A washing robot's roller brush is a wear part, to be lifted out sideways without disturbing its bearings or belt, and this journal stays behind at each end; 600 a year. Along the axis from the brush tube's end: the brush has a flat plug, 20 wide, 8 thick and 13.5 long, with one broad face on the axis, drilled for an M5 screw 7 from the tube's end; a 6001 bearing (12 bore, 8 wide) sits at 18 to 26 in an end plate whose inner face is at 18; and at the driven end a pulley with a 12 mm bore and an M4 set screw fills 30 to 42. The belt brings 4 N m at most on a 14 mm radius, in dirty water, and both ends should take the same piece.

To let the brush leave sideways, the joint is a half lap: the stub's 24 mm head is milled away to its axis over 14 mm, the brush's plug lies on that flat, and one M5 screw holds it. The lap carries the torque only while the screw keeps it shut: it presses on one half of the plug's width, about 6.7 mm off the axis, so 4 N m pull at the screw with 4 / 0.0067 = 600 N. A tightened stainless M5 clamps with some 4 kN.

The belt pulls with 4 / 0.014 = 286 N, 14 mm beyond the bearing's middle. That is 4 N m, or 24 MPa in the 12 mm journal, so the bearing's bore sets the size all the way out.

It is turned from 303 for the wet. A 16 mm shoulder meets only the bearing's inner ring and keeps the head 1 mm off the end plate. A flat, 1 mm deep, takes the pulley's set screw; at the idle end it is simply unused.

The part in CadQuery (millimetres):

```python
"""Brush stub."""

import cadquery as cq

BEAM_HALF = 470
END_T = 10
BRUSH_HALF = 442
LAP_D = 24
LAP_L = 14
BELT_X = 473
BELT_W = 10
K5 = 0.005

STUB_END, STUB_FLAT = BELT_X + BELT_W + 1 - BRUSH_HALF, 5


def stub_profile():
    seat = BEAM_HALF - END_T - BRUSH_HALF
    return [(0, 0.5), (LAP_D / 2, 0.5), (LAP_D / 2, seat - 1), (8, seat - 1), (8, seat), (6 + K5, seat), (6 + K5, STUB_END - 0.5), (5.5, STUB_END), (0, STUB_END)]


flat_start = BELT_X - 1 - BRUSH_HALF
flat = (
    cq.Workplane("XY", origin=(STUB_FLAT, 0, flat_start))
    .box(4, 14, STUB_END - flat_start, centered=(False, True, False))
)
lap = cq.Workplane("XY").box(LAP_D, LAP_D, LAP_L, centered=(False, True, False))
cross_hole = cq.Workplane("YZ", origin=(0, 0, LAP_L / 2)).circle(5 / 2).extrude(-LAP_D)

stub = (
    cq.Workplane("XZ")
    .polyline(stub_profile())
    .close()
    .revolve(360, (0, 0), (0, 1))
    .cut(flat)
    .cut(lap)
    .cut(cross_hole)
)

result = stub
```
